This part is the floor and frame of a surge protector's plug, 44.3 x 35.6 mm; 30,000 a year. From its underside's centre (x lengthwise, z up, mm) it holds a steel casing, 27 in diameter and 28.2 long, axis at y -2.7, z 15.5, and two blades, 11 x 1.5, through the floor at x ±15.75, y -6.8, their shoulders at z 1.5. A flag with a 3.2 bore turns 13° at x -6.4, z 25.7, between y 12.7 and 16.2; tripped, its foot reaches x 3.6. Its 3 mm spring stands at x 6.4, y 14.1, z 14.7. A 4 mm square coding pin with a 1.6 spigot sits at (10.8, 8.6), and a 2 mm square sensing pin passes at (-6.4, 13.8). The hood, 41.9 x 33.3 inside, has windows 5 wide at x 0 and ±12.8 on both sides, z 5.8 to 8.0. Pulling the plug loads hood and blades with 110 N.

Everything in the plug has to be located from one piece, so I mould it in PA6-GF30 V0, with slides from both long sides.

The floor is 1.5 mm thick where the blades' shoulders rest, and it lifts them when the plug is pulled. Ribs cut to 27.3 mm cradle the casing. Behind it an upright, 1.5 mm at the root and about 1 mm at the top after draft, parts the flag from the gap.

The upright carries a 3.0 mm journal for the flag and the spring's pocket. The pocket's wall on the journal's side has its face at x 3.6, so it also stops the tripped flag.

Six barbs catch the hood's windows by about 0.6 mm. Their undersides are flat to take the pull, about 18 N each, and ribs above them lead the hood on. The coding pin has a 4.2 mm square socket, 3 mm deep, with a hole above it for its staked spigot.

The model, in CadQuery:

```python
"""Carrier. Its underside lies at z 22.3 here, so every z is 22.3 more than in the brief; x and y are the same."""

import cadquery as cq

SIDES = (-1, 1)
DRAFT = 0.5
WALL = 1.2
MODULE = 17.8
POCKET_Z = 22.3
BARB_PLAY = 0.15
BLADE_X = 15.75
BLADE_Y = -6.8
BLADE_W = 11
BLADE_T = 1.5
PLUG_X = 22.15
HOOD_Z = 23.2
PLUG_SNAPS, PLUG_SNAP_W, PLUG_SNAP_Z, PLUG_BARB_Y = (-12.8, 0, 12.8), 5, (28.1, 30.3), 17.2
HOOD_ROOM = (20.95, 16.65)
DECK_Z, RIM_Z, RIM_Y, UPRIGHT_Y = 23.8, 32, (15.1, 16.5), (11, 12.5)
KEY_AT, KEY, KEY_H, SPIGOT_D, SPIGOT_L = (10.8, 8.6), 4, 3, 1.6, 1
GAP_Y, GAP_Z = -2.7, 37.8
CASING_D = 27
STEM_END = BLADE_X - BLADE_T / 2
CASING_END = 1.8 - STEM_END
PIVOT_X = -6.4
PIVOT_Z = 48
JOURNAL_D = 3
FINGER_X = 6.4
FLAG_SPRING_Z = (37, 47.5)
STOP_X = 3.6
PIN_Y = 13.8
PIN_W = 2


def block(x, y, z, along=2, taper=DRAFT):
    """A box between limits, drafted from the first limit to the second on the axis `along`."""
    spans = (x, y, z)
    start, end = spans[along]
    origin = tuple(start if k == along else sum(span) / 2 for k, span in enumerate(spans))
    u, v = spans[(along + 1) % 3], spans[(along + 2) % 3]
    axes = [cq.Vector(1, 0, 0), cq.Vector(0, 1, 0), cq.Vector(0, 0, 1)]
    root = cq.Plane(origin, xDir=axes[(along + 1) % 3], normal=axes[along] * (end - start))
    return (
        cq.Workplane(root)
        .rect(abs(u[1] - u[0]), abs(v[1] - v[0]))
        .extrude(abs(end - start), taper=taper)
    )


def box(x, y, z):
    return block(x, y, z, taper=0)


def peg(start, way, d, length):
    return cq.Workplane(cq.Plane(start, normal=way)).circle(d / 2).extrude(length)


def around(middle, size):
    return middle - size / 2, middle + size / 2


def both(half):
    return -half, half


def prism_x(points, x):
    """An outline in y and z, between two values of x."""
    return cq.Workplane("YZ", origin=(x[0], 0, 0)).polyline(points).close().extrude(x[1] - x[0])


rim_x, back = HOOD_ROOM[0] - 0.15, (UPRIGHT_Y[1] - 0.5, 16.2)
carrier = box(both(PLUG_X), both(MODULE), (POCKET_Z, HOOD_Z))
carrier = carrier.edges("|Y").edges("<Z").fillet(0.5)

# Deck, cradle, rim and the upright that parts the flag from the gap
carrier = carrier.union(box(both(rim_x), both(RIM_Y[1]), (HOOD_Z, DECK_Z)))
for s in SIDES:
    carrier = carrier.union(block(around(s * 5, 1.3), (-RIM_Y[1] + 0.5, UPRIGHT_Y[0] + 0.5), (DECK_Z, RIM_Z)))
    carrier = carrier.union(block((s * (rim_x - 1), s * rim_x), (-RIM_Y[1], UPRIGHT_Y[1]), (DECK_Z, RIM_Z)))
carrier = carrier.cut(peg((CASING_END, GAP_Y, GAP_Z), (1, 0, 0), CASING_D + 0.3, STEM_END - CASING_END))
carrier = (
    carrier
    .union(block(both(rim_x), (-RIM_Y[0], -RIM_Y[1]), (DECK_Z, RIM_Z)))
    .union(block(both(rim_x - 0.5), UPRIGHT_Y, (DECK_Z, RIM_Z)))
    .union(block(both(rim_x - 1.1), UPRIGHT_Y, (DECK_Z, PIVOT_Z + 4)))
)
for s in SIDES:
    carrier = carrier.cut(box(around(s * BLADE_X, BLADE_T + 0.4), around(BLADE_Y, BLADE_W + 0.2), (DECK_Z, POCKET_Z)))
carrier = (
    carrier
    .cut(box(around(PIVOT_X, PIN_W + 0.8), around(PIN_Y, PIN_W + 0.6), (DECK_Z, POCKET_Z)))
    .union(box(
        around(KEY_AT[0], KEY + 2 * WALL),
        (KEY_AT[1] - KEY / 2 - WALL, UPRIGHT_Y[0] + 0.5),
        (DECK_Z, POCKET_Z + KEY_H + SPIGOT_L),
    ))
    .cut(box(around(KEY_AT[0], KEY + 0.2), around(KEY_AT[1], KEY + 0.2), (POCKET_Z, POCKET_Z + KEY_H)))
    .cut(peg((*KEY_AT, POCKET_Z + KEY_H), (0, 0, 1), SPIGOT_D + 0.2, SPIGOT_L))
)

# Journal, back stop and spring pocket, whose wall stops the tripped flag
carrier = carrier.union(peg((PIVOT_X, back[0], PIVOT_Z), (0, 1, 0), JOURNAL_D, back[1] - back[0]))
carrier = carrier.union(block((PIVOT_X - 3.5, PIVOT_X - 2), back, (34, 37), along=1))
for x in (STOP_X + 0.55, 2 * FINGER_X - STOP_X - 0.55):
    carrier = carrier.union(block(around(x, 1.1), back, (RIM_Z + 0.5, FLAG_SPRING_Z[1] - 3), along=1))
carrier = carrier.union(block(
    (STOP_X + 0.5, 2 * FINGER_X - STOP_X - 0.5),
    back,
    (FLAG_SPRING_Z[0] - WALL, FLAG_SPRING_Z[0] + 0.02),
    along=1,
))
sill = PLUG_SNAP_Z[0] + BARB_PLAY
for x in PLUG_SNAPS:
    carrier = carrier.union(block(around(x, PLUG_SNAP_W - 0.5), RIM_Y, (DECK_Z, RIM_Z)))
    for s in SIDES:  # barbs, each with a lead-in rib
        carrier = carrier.union(box(around(x, PLUG_SNAP_W - 0.7), (s * 16, s * PLUG_BARB_Y), (sill, sill + 1.1)))
        carrier = carrier.union(prism_x(
            [(s * 16, sill + 1.1), (s * PLUG_BARB_Y, sill + 1.1), (s * 16.4, sill + 2.2), (s * 16, sill + 2.2)],
            around(x, 1),
        ))

result = carrier
```
